The rear wheels of a tracked robot run free on a fixed-length axle end. Each needs a rigid core between its bushes and its soft body. Measure from the wheel's mid-plane.
- Two plastic collar bushes, 12 x 14 x 12, are pressed in, one from each end. Their collars are 20 mm across and 1 mm thick.
- Hub and collars turn between two faces at ±12.7 mm.
- The axle end is 12 mm across, but only to 7.2 mm outward of the mid-plane; from there it tapers.
- The wheel's polyurethane body is moulded straight round the hub, 23 mm wide, with a sleeve 22 mm across. It must not slide off sideways.
- Hard landing: 7.2 kN across the axle.
- Mud and water get in; no grease.
- Yearly need: 600.

Everything here is round, so the hub is a turned sleeve. Aluminium 7075-T6, anodised, keeps it light and stands the water.

It is 23 mm long, the width of the moulded body. With both collars that makes 25 mm in a space of 25.4 mm, enough play to turn freely. The 14 mm bore takes both bushes, whose bodies fill 22 mm of it. The axle carries the inner body over all its 11 mm, but the outer one only up to the taper, over 7.2 - 0.5 = 6.7 mm. The middles of these lengths lie 6 mm and 3.85 mm from the mid-plane, so in a landing the outer bush takes 7,200 x 6 / 9.85 = 4,390 N. That presses it with 4,390 / (12 x 6.7) = 55 MPa. The bushes must therefore be of a fibre-filled nylon that bears about 80 MPa at rest; unfilled nylon is too soft. Lead-ins of 0.4 mm at both ends start them straight.

The outside is 17 mm, which leaves a 1.5 mm wall and 2.5 mm of polyurethane in the sleeve round it. A groove 3 mm wide and 0.6 mm deep fills with polyurethane in the mould and locks the body against sliding along the hub. The wall under the groove is still 0.9 mm.

CAD program (CadQuery, mm):

```python
"""Idler hub."""

import cadquery as cq

SPOKE_HALF = 11.5
HUB_D = 17
WHEEL_BUSH = (12, 14, 12, 20)
LEAD = 0.4  # lead-in chamfer at both ends of the bore


def bored(bore, z0, z1):
    """The bore of a turned ring from z1 back to z0, with a lead-in at each end."""
    return [(bore / 2 + LEAD, z1), (bore / 2, z1 - LEAD), (bore / 2, z0 + LEAD), (bore / 2 + LEAD, z0)]


HUB_GROOVE = (0.6, -9, -6)
HUB_NOTCH = [(HUB_D / 2 - depth, z) for depth, z in ((0, HUB_GROOVE[1]), (HUB_GROOVE[0], HUB_GROOVE[1]), (HUB_GROOVE[0], HUB_GROOVE[2]), (0, HUB_GROOVE[2]))]
IDLER_HUB_PROFILE = [(HUB_D / 2, -SPOKE_HALF), *HUB_NOTCH, (HUB_D / 2, SPOKE_HALF), *bored(WHEEL_BUSH[1], -SPOKE_HALF, SPOKE_HALF)]


def make_idler_hub():
    """A rear wheel is moulded over it; it takes two plastic collar bushes, which run dry and don't rust."""
    return cq.Workplane("XZ").polyline(IDLER_HUB_PROFILE).close().revolve(360, (0, 0, 0), (0, 1, 0))


result = make_idler_hub()
```
